- Job: one of four soft feet under a 54 g indoor drone. It cushions landings and keeps the craft from sliding on smooth floors.
- Datum: the axis of a round hole in the hard nylon socket above it, with z = 0 on the socket's flat lower face, 7.8 mm across.
- The hole is 5.4 mm across and 0.9 mm deep. Above it the space opens to 6.3 mm.
- A slit about 1 mm wide cuts one side of the hole. Motor leads cross 1.8 mm above the face, so stay below them.
- The floor lies at z = -2.0 mm.
- Load: 0.13 N at rest. Take a hard landing of 20 N as all on one foot.
- Pushed in by hand from below, without glue. It must not drop out in flight.
- 800,000 a year.

A foot that grips, cushions and goes in without glue calls for an elastomer, so it is moulded in TPE as a dome with a snap plug.

The dome is 7.2 mm across and 2 mm high, just inside the socket's 7.8 mm face. Its flat rim bears on that face: with a 5.4 mm neck the ring is π x (3.6² - 2.7²) = 17.8 mm², so 20 N gives about 1.1 MPa.

The neck is 0.95 mm long for a floor of 0.9, and above it a barb 6.1 mm across catches by 0.35 mm all round, except at the slit. The barb tapers to 5 mm at the top as a lead-in. The plug ends 1.7 mm above the face, under the leads.

A hollow about 3 mm wide lets the plug's wall fold inward as it passes the hole. The mould parts at the dome's rim and needs no slide, but a plain two-part mould won't do: the core that forms the hollow stands in the same half as the barb, and backs the wall while it is there. That core must first draw back at least 2.3 mm, the hollow's depth. Then the barb can fold inward and strip out as the foot is pushed off.

The model, in CadQuery:

```python
"""Foot. Here z = 0 is the floor, and the socket's lower face, the brief's z = 0, lies at CONE_Z."""

import cadquery as cq

CONE_Z = 2
FOOT_BORE, FOOT_D, FOOT_PLUG = 5.4, 7.2, 1.7
FOOT_NECK, FOOT_BARB = 0.9, 0.35  # the foot snaps behind a ledge

top, ledge, plug = CONE_Z + FOOT_PLUG, CONE_Z + FOOT_NECK + 0.05, FOOT_BORE / 2

foot = (
    cq.Workplane("XZ")
    .ellipseArc(FOOT_D / 2, CONE_Z, 270, 360)
    .lineTo(plug, CONE_Z)
    .lineTo(plug, ledge)
    .lineTo(plug + FOOT_BARB, ledge)
    .lineTo(plug + FOOT_BARB, ledge + 0.15)
    .lineTo(plug - 0.2, top)
    .lineTo(plug - 1.1, top)
    .lineTo(plug - 1.3, 1.4)
    .lineTo(0, 1.4)
    .close()
    .revolve(360, (0, 0, 0), (0, 1, 0))
)

result = foot
```
